A parts washer's pump stands in a closed housing inside the tub and may draw fluid only through a foam pad. We need the cover that holds this pad, and that the user slides up and out to rinse it.

Datum is the centre of the intake holes, a 61 mm square field on the housing's flat front, 80 mm above the tub's floor. The pad is 76 x 76 x 10 mm and should be squeezed by 1 to 2 mm.

Rails left, right and below have lips 1.6 mm off the front. The lips' edges lie 44.4 mm to each side and 43.3 mm below centre. The side slots end 49.3 mm out. The lower rail slopes into the front 48 to 51 mm down and is the stop. A shelf's end passes 26 mm off the front.

The water-based cleaner is 118 mm deep and carries oil and grit. Flow is 3 L/min; a blocked intake can pull 15 kPa. Make 20,000 a year.

The cover has to locate the pad, slide in three rails and pass 3 L/min. One drawn pan with a flat brim does all of that. It is 0.8 mm DC01, blanked, drawn, trimmed and pierced, then powder coated against the cleaner. At 8.8 mm deep with 10 mm corners, it is a shallow draw.

The pan is 80 mm square outside and 78.4 mm inside, so the 76 mm pad drops in. With the brim against the lips the pad has 8.8 mm of room, and with the brim on the housing 8 mm. It is therefore always squeezed by 1.2 to 2 mm.

The brim is 98 mm across and reaches 4.6 mm under each side lip. If the intake blocks, 0.015 x 80² = 96 N presses the brim onto the housing's front.

Thirty-six 6 mm holes give 1,020 mm², so fluid enters at only 50,000 / 1,020 = 49 mm/s. The top row ends 30.5 mm above centre, about 7 mm under the surface.

The model, in CadQuery:

```python
"""Filter cover.

The origin is the centre of the pan's outer face, not the datum on the housing's front.
Y is up and Z points to the housing, so the brim's back is at Z = FILTER_D.
"""

import cadquery as cq

COVER_T = 0.8
FILTER_W = 80
FILTER_R = 10
FILTER_D = 8.8
FILTER_BRIM = 9
FLOOR_BEND = 2.5  # inside radius
BRIM_BEND = 3.2  # inside radius
SIEVE_HOLE = 6
SIEVE_GRID = (11, 11, 6, 6)


def rounded_block(width, radius, bottom, top):
    """A square block with rounded corners, between two heights."""
    return (
        cq.Workplane("XY", origin=(0, 0, bottom))
        .rect(width, width)
        .extrude(top - bottom)
        .edges("|Z")
        .fillet(radius)
    )


def wall_edges(z):
    """Selects the edges at height z that run around the wall, inside the brim's rim."""
    reach = FILTER_W / 2 + 1
    return cq.selectors.BoxSelector(
        (-reach, -reach, z - 0.1), (reach, reach, z + 0.1), boundingbox=True
    )


# outside of the pan, with its brim
brim = rounded_block(
    FILTER_W + 2 * FILTER_BRIM, FILTER_R + FILTER_BRIM, FILTER_D - COVER_T, FILTER_D
)
cover = (
    rounded_block(FILTER_W, FILTER_R, 0, FILTER_D - COVER_T)
    .faces("<Z")
    .edges()
    .fillet(FLOOR_BEND + COVER_T)
    .union(brim)
    .edges(wall_edges(FILTER_D - COVER_T))
    .fillet(BRIM_BEND)
)

# inside of the pan
pocket = (
    rounded_block(FILTER_W - 2 * COVER_T, FILTER_R - COVER_T, COVER_T, FILTER_D)
    .faces("<Z")
    .edges()
    .fillet(FLOOR_BEND)
)
cover = cover.cut(pocket).edges(wall_edges(FILTER_D)).fillet(BRIM_BEND + COVER_T)

# sieve
sieve = cq.Workplane("XY").rarray(*SIEVE_GRID).circle(SIEVE_HOLE / 2).extrude(COVER_T)

result = cover.cut(sieve)
```
